- Job: hold up the rear of a thin, domed ABS hood over an amphibious robot, and carry its aerial mast.
- Datum: centre plane, top of the two deck flanges; y sideways, z up, x forward from the rib's mid-plane.
- Deck flanges: y 217 to 250 on both sides, with 3.4 mm holes at y = ±229, reached from below.
- Hood's inside: z about 175 at y = 0, 156 at ±120, 130 at ±180, 91 at ±240. The hood is bonded on.
- Mast holder: bonded to the rear face at y = 48, on a pad 24 wide, from z = 148 to 166. The mast stands 29 behind that face and pushes with up to 30 N.
- A foam block begins at x = 6, up to z = 85.
- Air trapped under the crown must be able to pass.
- Sea water, sun. Ten a year.

The piece is a flat arch, so I cut it on a router from 6 mm ABS sheet, which bonds well to a hood of the same plastic. The cutter may round the inner corner over each foot. A laser is ruled out: under it ABS melts and gives off hydrogen cyanide. Half the thickness lies ahead of the mid-plane, which leaves 3 mm to the foam.

The top edge follows the hood's inside with 0.1 mm for glue. The arch is 26 deep at the crown. That gives the 18 mm high mast pad a full seat, and the mast's moment is small: 30 N × 29 mm = 0.9 N m.

Each foot is 22 wide and centred on its flange hole. A 2.3 mm pilot, 10 deep, takes a tapping screw from below. A half-round notch of 6 mm radius at the crown lets the air past.

CAD program (FreeCAD, mm):

```python
"""Rear rib. Here z = 0 lies 135 mm below the brief's datum, so the feet stand at z = 135. The rib is drawn about x = 0; in HOOD_ROWS and RIB_X, x is the robot's."""

import math
import FreeCAD as App
import Part
from FreeCAD import Vector

HOOD_ROWS = [  # x, height of the crown, half width, drop of the dome over that width
    (-480, 58, 250, 103), (-400, 231, 275, 130), (-280, 299, 298, 144), (-100, 312, 314, 164), (100, 312, 350, 159),
    (300, 295, 420, 152), (500, 269, 452, 166), (700, 231, 420, 98), (860, 184, 350, 51), (960, 144, 300, 59)]
HOOD_WALL = 1.6
HOOD_SPLIT = 122  # the router's table takes half a hood
RIB_VENT = 12
RIB_X, RIB_T, RIB_DEPTH, RIB_FOOT = (-110, HOOD_SPLIT, 400), 6, 26, 22
PILOT_DEPTH = 10
TAP_PILOT = 2.3  # for 2.9 mm tapping screws
DECK_Z = 135
RIB_Y = 229


def fair(stations, values):
    """The natural cubic spline through the values, as a function."""
    steps = [b - a for a, b in zip(stations, stations[1:])]
    rates = [(b - a) / h for a, b, h in zip(values, values[1:], steps)]
    bends = [0.0] * len(stations)
    for _ in range(40):
        for i in range(1, len(steps)):
            bends[i] = (6 * (rates[i] - rates[i - 1]) - steps[i - 1] * bends[i - 1] - steps[i] * bends[i + 1]) / (2 * (steps[i - 1] + steps[i]))

    def curve(x):
        i = min(max(sum(x >= s for s in stations) - 1, 0), len(steps) - 1)
        t, h = x - stations[i], steps[i]
        return values[i] + t * (rates[i] - h * (2 * bends[i] + bends[i + 1]) / 6) + t * t * bends[i] / 2 + t ** 3 * (bends[i + 1] - bends[i]) / (6 * h)

    return curve


HOOD_CROWN, HOOD_HALF, HOOD_DROP = (fair([row[0] for row in HOOD_ROWS], [row[k] for row in HOOD_ROWS]) for k in (1, 2, 3))


def hood_height(x, y):
    u = y / HOOD_HALF(x)
    return HOOD_CROWN(x) - HOOD_DROP(x) * (0.8 * u ** 2 + 0.2 * u ** 6)


x = RIB_X[0]

outer, inner = RIB_Y + RIB_FOOT / 2, RIB_Y - RIB_FOOT / 2


def under(y):
    rise = math.hypot(1, hood_height(x + 0.5, y) - hood_height(x - 0.5, y), hood_height(x, y + 0.5) - hood_height(x, y - 0.5))
    return min(hood_height(x + side * RIB_T / 2, y) for side in (-1, 1)) - (HOOD_WALL + 0.1) * rise


top = Part.BSplineCurve()
top.interpolate([Vector(0, outer * k / 8, under(outer * k / 8)) for k in range(-8, 9)])
haunch = under(inner) - 1.3 * RIB_DEPTH
arch = Part.Arc(Vector(0, -inner, haunch), Vector(0, 0, under(0) - RIB_DEPTH), Vector(0, inner, haunch))
left, right = [
    Part.makePolygon([
        Vector(0, side * outer, under(outer)),
        Vector(0, side * outer, DECK_Z),
        Vector(0, side * inner, DECK_Z),
        Vector(0, side * inner, haunch)])
    for side in (-1, 1)]
profile = Part.Face(Part.Wire([top.toShape(), right, arch.toShape(), left]))

rib = profile.extrude(Vector(RIB_T / 2, 0, 0)).fuse(profile.extrude(Vector(-RIB_T / 2, 0, 0)))
rib = rib.cut(Part.makeCylinder(RIB_VENT / 2, RIB_T, Vector(-RIB_T / 2, 0, under(0)), Vector(1, 0, 0)))
for y in (-RIB_Y, RIB_Y):
    rib = rib.cut(Part.makeCylinder(TAP_PILOT / 2, PILOT_DEPTH, Vector(0, y, DECK_Z)))

result = rib.removeSplitter()
Part.show(result)
```
